A bench instrument of about 22 kg is carried by two folding handles. This part is what the hand holds.

- It hinges on two pins, 2.5 mm in diameter, on one common line. They are slotted spring pins, pressed into two fixed bases, 110 mm between centres.
- Each base has a slot 9.4 mm wide. Its root is round, 4.7 mm below the pin line, and it opens to one side.
- The part swings 90°, from upright to flat, and must not jam in the root.
- Four gloved fingers need a straight grip of at least 80 mm. The pin line lies 7.5 mm above the lid, and the fingers need 25 mm between lid and grip.
- Folded flat, it may reach 40 mm from the pin line.
- Worst load: 250 N upwards at the middle of the grip, when someone lifts by one handle.
- Indoor use, often wiped with solvent. Yearly need: 1,000.

The slots allow a 9 mm rod with 0.4 mm of play, so I check that size first. Taken as a beam on its two pins, the grip sees 250 x 110 / 4 = 6,875 N mm. Over a section modulus of 71.6 mm³ that gives 96 MPa, less than half the yield strength of 304. The steel also stands solvent without a coating that hands would wear off.

A plain rod bent twice is all it takes. Bends of 12 mm radius on the centre line leave 86 mm of straight grip. The grip's centre lies 27.5 mm above the pins, which leaves 30.5 mm over the lid and a reach of 32 mm when folded.

The rod runs 3.5 mm past the pins. A square end would swing at a radius of 5.7 mm and jam in the 4.7 mm root, so it has a 2.5 mm chamfer, which brings the radius down to 4.6 mm. Both pin holes are drilled in line after bending, because bending would shift them. Polishing finishes it, to a shine like chrome.

CAD program (build123d, mm):

```python
"""Handle bow. About the middle of its pivot line, which runs along y."""

from build123d import *

HANDLE_SPAN = 110
HANDLE_ROD = 9
HANDLE_RISE = 27.5
HANDLE_BEND = 12
HANDLE_TAIL, HANDLE_NOSE = 3.5, 2.5  # the rod past its pin, and its chamfer
PIVOT_D = 2.5
CUT = Mode.SUBTRACT

half = HANDLE_SPAN / 2
with BuildPart() as bow:
    with BuildLine(Plane.YZ):
        FilletPolyline((-half, -HANDLE_TAIL), (-half, HANDLE_RISE), (half, HANDLE_RISE), (half, -HANDLE_TAIL), radius=HANDLE_BEND)
    with BuildSketch(Plane((0, -half, -HANDLE_TAIL))):
        Circle(HANDLE_ROD / 2)
    sweep()
    chamfer(bow.edges().group_by(Axis.Z)[0], HANDLE_NOSE)
    Cylinder(PIVOT_D / 2, 2 * HANDLE_SPAN, rotation=(90, 0, 0), mode=CUT)

result = bow.part
```
